In a wafer lift, one toothed belt links three lead screws. Two idlers press on the belt's smooth back to steer and tension it. Design the idler. Heights count from the belt's lower edge.

- Belt: 6 mm wide, 1.2 mm thick without its teeth; speed 1.2 m/s.
- Running diameter 25 to 26 mm, so that a 960 mm belt fits the tensioner's travel.
- It turns on one 696 ball bearing (15 × 6 × 5 mm), which lies from 0.5 to 5.5 mm.
- A fixed spacer, 8.4 mm across, comes down onto the bearing's inner ring. A nut, 7 mm across flats, holds that ring from below.
- Belt load up to 40 N.
- Clean-room air: the belt must not wander or scrub on neighbouring parts.
- 600 a year.

The belt's back is smooth, so the idler needs a plain track and no teeth. I turn it from 6061 bar, which is strong enough for 40 N.

The track is 25.5 mm across, the middle of the range, and 7 mm wide, which leaves the belt 0.5 mm each side. Flanges 1 mm thick stand 1.5 mm above the track, just over the belt's 1.2 mm, and keep it from wandering.

The bearing is pressed into a 14.985 mm seat from below, up to a shoulder. Its mid-plane is then the belt's own, so the pull does not tilt it. Above the shoulder the bore is 12.5 mm: small enough to stop the outer ring, and 2 mm clear all round the 8.4 mm spacer. The lower side stays open for the nut. Edges are broken by 0.2 mm to spare the belt.

The model, in build123d:

```python
"""Idler. z = 0 is the lower end of its track, 0.5 below the belt's lower edge."""

from build123d import *

BEARING_D = 15
BEARING_LIP_D = 12.5
PRESS_SEAT_D = BEARING_D - 0.015
PULLEY_FACE = 7
IDLER_D = 25.5  # with the tensioner's slot, it takes a belt of 953 to 962
IDLER_STEPS, IDLER_BORES = [(IDLER_D + 3, -1, 0), (IDLER_D, 0, PULLEY_FACE), (IDLER_D + 3, PULLEY_FACE, 8)], [(PRESS_SEAT_D, -1, 6), (BEARING_LIP_D, 6, 8)]


def rect(x0, x1, y0, y1, r=0):
    with BuildSketch() as s:
        with Locations(((x0 + x1) / 2, (y0 + y1) / 2)):
            RectangleRounded(x1 - x0, y1 - y0, r) if r else Rectangle(x1 - x0, y1 - y0)
    return s.sketch


def corners_of(face, convex):
    found = []
    for v in face.vertices():
        p = Vector(v)
        ways = [e % 0 if (e @ 0 - p).length < 1e-5 else -(e % 1) for e in face.edges() if min((e @ 0 - p).length, (e @ 1 - p).length) < 1e-5]
        if len(ways) == 2 and ways[0].dot(ways[1]) > -0.998 and face.is_inside(p + (ways[0] + ways[1]).normalized() * 0.05) == convex:
            found.append(v)
    return found


def half_section(steps, bores=(), edge=0.3, nose=0):
    """Half the section of a turned piece, radius along x; its edges are chamfered, and its upper end may be rounded."""
    face = Sketch() + [rect(0, d / 2, z0, z1) for d, z0, z1 in steps]
    face = (face - [rect(0, d / 2, z0, z1) for d, z0, z1 in bores] if bores else face).face()
    if nose:
        face = face.fillet_2d(nose, [face.vertices().sort_by_distance((steps[-1][0] / 2, steps[-1][2], 0))[0]])
    return face.chamfer_2d(edge, edge, [v for v in corners_of(face, True) if v.X > 0]) if edge else face


steps = IDLER_STEPS
bores = IDLER_BORES
edge = 0.2
nose = 0

with BuildPart() as p:
    revolve(Plane.XZ * half_section(steps, bores, edge, nose), Axis.Z)

result = p.part
```
